A cubicle's cable cover may come off only while the cables are earthed. This piece on its inner face works with a hook and a plunger. Datum: the hook's shaft, seen from the front; depths are from the cover's inner face.

- The hook is 10 thick, at depths 81 to 91, and 14 wide on a radius of 77. As the earth comes off, its end turns anticlockwise from 75° to 105°. The earth parts after about 4°, and by then the cover must be barred.
- The plunger, 12 across, stands 12 right and 76 up. Hold its tip at depth 96 against 15 N. Released, it blocks the hook.
- A fixed plate stands at depth 98.

To come off, the cover rises 18.5 and then tilts forward. It may sit 1.5 to either side. People will tug at it when it is locked. Indoors; 800 a year.

Hook and plunger lie over 80 mm behind the cover, so the keeper is a Z: a foot on the cover, a web running back, and a toe. It is 3 mm steel DC01, laser cut, bent and painted with the cover.

The toe's rear face lies at depth 96. There it holds the plunger back and clears the fixed plate by 2 mm. It reaches 18 to the right, so even with the cover 1.5 aside the hook stands in front of it from about 2.5° of turn, before the earth parts. Then the hook runs on through a slot in the web, 18 high, with 2 mm above and below. The slot continues through the bend, whose inside radius would otherwise catch the hook's rear edge.

The slot leaves strips 12 and 8 high; a hard tug at the locked cover is to be tested. The foot is 110 high, to spread that tug over the cover's sheet.

CAD program (FreeCAD, mm):

```python
"""Keeper. The slotted plate on the cover: the hook runs through it, and its toe holds the plunger back.

Drawn where it stands in the cubicle, with x to the right, y to the rear and z up: the hook's shaft lies at x = -75, z = 140, and the cover's inner face at y = -30.
"""

import FreeCAD as App
import Part
from FreeCAD import Vector
import math

def either(middle, half):
    return middle - half, middle + half


SHEET = 2
STOUT = 3
COVER_Y = -32
ARM_Y = 57
LINK_T = 6
LOW_AT = (-75, 140)
HOOK_R = 77
KEEPER_END = 66


def across(axis, start, point):
    """The place at start along the axis of a point given as (y, z), (x, z) or (x, y)."""
    u, v = point.x, point.y
    return {"x": Vector(start, u, v), "y": Vector(u, start, v), "z": Vector(u, v, start)}[axis]


def prism(section, axis, start, end):
    """Extrudes a section of square corners, each given as (point, radius), over start to end."""
    points = [p for p, r in section]
    edges = []
    first = last = None
    for i, (p, r) in enumerate(section):
        back = (points[i - 1] - p).normalize()
        ahead = (points(i + 1) if callable(points) else points[(i + 1) % len(points)]) - p
        ahead.normalize()
        a = across(axis, start, p + back * r)
        b = across(axis, start, p + ahead * r)
        if last is None:
            first = a
        else:
            edges.append(Part.LineSegment(last, a).toShape())
        if r > 0:
            middle = across(axis, start, p + (back + ahead) * (r * (1 - math.sqrt(0.5))))
            edges.append(Part.Arc(a, middle, b).toShape())
        last = b
    edges.append(Part.LineSegment(last, first).toShape())
    way = {"x": Vector(1, 0, 0), "y": Vector(0, 1, 0), "z": Vector(0, 0, 1)}[axis]
    return Part.Face(Part.Wire(edges)).extrude(way * (end - start))


def pane(us, vs, radius):
    corners = [(us[0], vs[0]), (us[1], vs[0]), (us[1], vs[1]), (us[0], vs[1])]
    return [(Vector(u, v, 0), radius) for u, v in corners]


def strip(points, t, r):
    """The section of a bent strip: one face runs through the points, and the metal lies to its left."""
    near = [Vector(*p, 0) for p in points]
    lefts = [Vector(0, 0, 1).cross(b - a).normalize() for a, b in zip(near, near[1:])]
    far = [p + (a + b) * (t / (1 + a.dot(b))) for p, a, b in zip(near, lefts[:1] + lefts, lefts + lefts[-1:])]
    near_radii, far_radii = [0], [0]
    for a, b in zip(lefts, lefts[1:]):
        outside_near = a.cross(b).z > 0
        near_radii.append(r + t if outside_near else r)
        far_radii.append(r if outside_near else r + t)
    near_radii.append(0)
    far_radii.append(0)
    return list(zip(near, near_radii)) + list(zip(far, far_radii))[::-1]


def fold(axis, start, end, points, t, r):
    return prism(strip(points, t, r), axis, start, end)


x, z, y = LOW_AT[0], LOW_AT[1] + HOOK_R, COVER_Y + SHEET
keeper = fold("z", z - 21, z + 17, [(x - 32, y), (x + 1.5, y), (x + 1.5, KEEPER_END - STOUT), (x + 18, KEEPER_END - STOUT)], STOUT, STOUT)
keeper = keeper.fuse(prism(pane((x - 50, x - 9), either(z, 55), 4), "y", y, y + STOUT)).removeSplitter()
keeper = keeper.cut(prism(pane((ARM_Y - LINK_T - 1.5, KEEPER_END + 5), either(z, 9), 1.5), "x", x - 2, x + 5.5))

result = keeper.removeSplitter()
Part.show(result)
```
